Silane, hydrogen, nitrogen and ammonia are regulated to 3 bar inside a reactor cabinet and have to be shared out to its flow controllers. This part does it, standing on the cabinet's steel floor. Twenty are needed a year.

The datum is the middle of its foot, seen from the cabinet's outer side. From left to right the gases lie at x = -75, -25, 25 and 75 mm, in the order above. Each arrives from the outer side in a 12.7 mm tube at height 115 mm and leaves upward in another.

Tubes of 6.35 mm branch off toward the outer side: hydrogen at height 45 mm, nitrogen at 20, 45 and 80 mm.

Air at 6 bar for the pilot valves comes up through a 32 mm hole in the floor, under the datum, and goes on upward.

The gases must never meet in it. When a line is purged, no pocket may keep old gas.

Four gases that must not meet, three of them dangerous, call for ways drilled in one solid block: no joint inside it can leak from one gas to the next. The block is 316L, 220 x 50 x 140 mm, milled and then drilled from the top and the outer side. It is electropolished before it is welded to the floor.

Each gas has an upright bore of 10 mm, with a 10 mm inlet at 115 mm and its 4.6 mm branches below that. The bores are blind and differ in depth. Each stops 8 mm below the centre of its lowest port, so the purge sweeps nearly all of it. Silane and ammonia have no branches, and their bores end 107 mm above the foot. Nitrogen's goes down to 12 mm.

All these bores are as wide as the tubes' inside, 10 and 4.6 mm. Were they as wide as the tubes' outside, 12.7 and 6.35 mm, the tubes would have no seat: a tube either wouldn't enter or would slip in, with a gap round it that no purge sweeps. So each tube stands on the block's face, and is welded there through its full wall.

Pilot air passes straight through the middle in a 10 mm bore. Between it and the nearest gas there are 25 - 5 - 5 = 15 mm of steel, ample at 6 bar.

The model, in build123d:

```python
"""Supply manifold near."""

from functools import cache
from build123d import *

SUPPLY_BLOCK = (220, 50, 140)
SUPPLY_PITCH = 50
SUPPLY_ROWS = (45, 80, 20)
SUPPLY_FEED = 115
ADD = Mode.ADD
CUT = Mode.SUBTRACT
ACROSS = {"X": Plane.YZ, "Y": Plane.XZ, "Z": Plane.XY}  # sketches are drawn in (y, z), (x, z) and (x, y)


def push(sketch, start, end, axis="Z", mode=ADD):
    """Extrudes a flat sketch from start to end along an axis."""
    sense = -1 if axis == "Y" else 1
    plane = ACROSS[axis].offset(sense * start)
    extrude([plane * face for face in sketch.faces()], amount=sense * (end - start), dir=plane.z_dir, mode=mode)


def boss(d, start, end, at=((0, 0),), axis="Z", mode=ADD):
    with BuildSketch(mode=Mode.PRIVATE) as circles:
        with Locations(*at):
            Circle(d / 2)
    push(circles.sketch, start, end, axis, mode)


def bore(d, start, end, at=((0, 0),), axis="Z"):
    if at:
        boss(d, start, end, at, axis, CUT)


def pad(w, h, r, start, end, at=((0, 0),), axis="Z", mode=ADD):
    with BuildSketch(mode=Mode.PRIVATE) as outlines:
        with Locations(*at):
            RectangleRounded(w, h, r) if r else Rectangle(w, h)
    push(outlines.sketch, start, end, axis, mode)


def row(count, pitch, x=0, y=0):
    return [(x + (k - (count - 1) / 2) * pitch, y) for k in range(count)]


def mirrored(part, about=Plane.YZ):
    with BuildPart() as other_hand:
        mirror(part, about)
    return other_hand.part


SUPPLY_BRANCHES = {"silane": 0, "hydrogen": 1, "nitrogen": 3, "ammonia": 0}
SUPPLY_X = {gas: x for gas, (x, _) in zip(SUPPLY_BRANCHES, row(4, SUPPLY_PITCH))}


@cache
def make_supply_manifold_far():
    """Each gas comes from its inlet valves on +y, and rises to the main flow bank, with branches below; pilot air passes in the middle."""
    _, wide, high = SUPPLY_BLOCK
    with BuildPart() as manifold:
        pad(*SUPPLY_BLOCK[:2], 0, 0, high)
        # the gas ways are as wide as the tubes' inside: each tube is welded on the block's face
        for gas, x in SUPPLY_X.items():  # to 8 below the centre of its lowest port, so that the purge sweeps nearly all of it
            bore(10, min([SUPPLY_FEED, *SUPPLY_ROWS[: SUPPLY_BRANCHES[gas]]]) - 8, high, [(x, 0)])
        bore(10, 0, wide, [(x, SUPPLY_FEED) for x in SUPPLY_X.values()], "Y")
        bore(10, 0, high)
        bore(4.6, 0, wide, [(SUPPLY_X[gas], z) for gas, count in SUPPLY_BRANCHES.items() for z in SUPPLY_ROWS[:count]], "Y")
    return manifold.part


@cache
def make_supply_manifold_near():
    return mirrored(make_supply_manifold_far(), Plane.XZ)


result = make_supply_manifold_near()
```
